- One small link a year, between the metal spine of a robot's head and a wooden chin bar below it.
- Datum: the rear face of the spine, which is also the rear face of the chin bar; heights from the head's base.
- Spine: a channel 34 mm wide that ends at height −71. One 2.9 × 13 mm tapping screw comes through its 1.5 mm web from the front, at −65. A see-through slot in the web ends at −50 and must stay open.
- Chin bar: 28 mm high, centred at height −102, 18 mm thick, its long edges rounded to 6 mm. A 3 × 25 mm countersunk wood screw enters it from behind at −102; its hole in the bar is 14 mm deep.
- The chin bar weighs about 23 g.
- Seen from the front and side. Indoors.

Spine and chin bar share a rear plane, with a gap of 17 mm between them. A flat block behind both bridges it. Pine lath matches the bar, glues to it and takes a tapping screw directly.

The 12 mm thickness follows from the screws. The 13 mm one has 11.5 mm left after the spine's web, so its point stays inside. The 25 mm one passes through and keeps 13 mm for the bar.

The block is 24 mm wide, so from the front the 34 mm spine hides its top; 17 mm of it shows in the gap, and its edge shows from the side. It runs from −116, flush with the bar's lower edge, to −52, just under the slot. With its own edges eased by 1 mm, that gives 22 × 16 mm of glue face on the bar's flat and 19 mm of overlap on the spine. Only friction under the single spine screw stops it from turning, which is enough for a chin that hangs below it. It is sawn to length and drilled in a jig, with the rear hole countersunk.

The model, in build123d:

```python
"""Chin block. z is the height from the head's base; y runs rearward from the middle of the thickness, so the datum, the spine's rear face, is at y = -6."""

from build123d import *

Y = Vector(0, 1, 0)
STRIP = 28
LATH = 12
EASE = 1  # radius of a planed edge
PILOT = {2.9: 2.1, 3: 2.1, 3.5: 2.5, 4: 2.8, 5: 3.5}  # by the screw's diameter
CLEAR = {2.9: 3.4, 3: 3.5, 3.5: 4, 4: 4.5}
SPINE_BOLT = -65
CHIN_BLOCK_W = 24
CHIN_BLOCK_TOP = -52
CHIN_Z = -102


def facing(at, normal, x=None):
    """A place whose z points out of a face."""
    return Plane(Vector(at), x_dir=x, z_dir=normal).location


def timber(grain, w, h, start, end, ease=EASE):
    """A planed length along one axis; w lies along the next axis, h along the one after."""
    with BuildSketch({"X": Plane.YZ, "Y": Plane.ZX, "Z": Plane.XY}[grain].offset(start)) as section:
        RectangleRounded(w, h, ease)
    extrude(section.sketch, amount=end - start)


def drill(points, face, d, depth=None, sink=None):
    """Holes square to a face: through, blind or countersunk."""
    with Locations(*[facing(p, face) for p in points]):
        if sink:
            CounterSinkHole(d / 2, sink / 2, depth, counter_sink_angle=90)
        else:
            Hole(d / 2, depth)


def countersink(points, face, screw):
    drill(points, face, CLEAR[screw], sink=2 * screw)


with BuildPart() as part:
    timber("Z", CHIN_BLOCK_W, LATH, CHIN_Z - STRIP / 2, CHIN_BLOCK_TOP)
    drill([(0, 0, SPINE_BOLT)], Y, PILOT[2.9])
    countersink([(0, LATH / 2, CHIN_Z)], Y, 3)

result = part.part
```
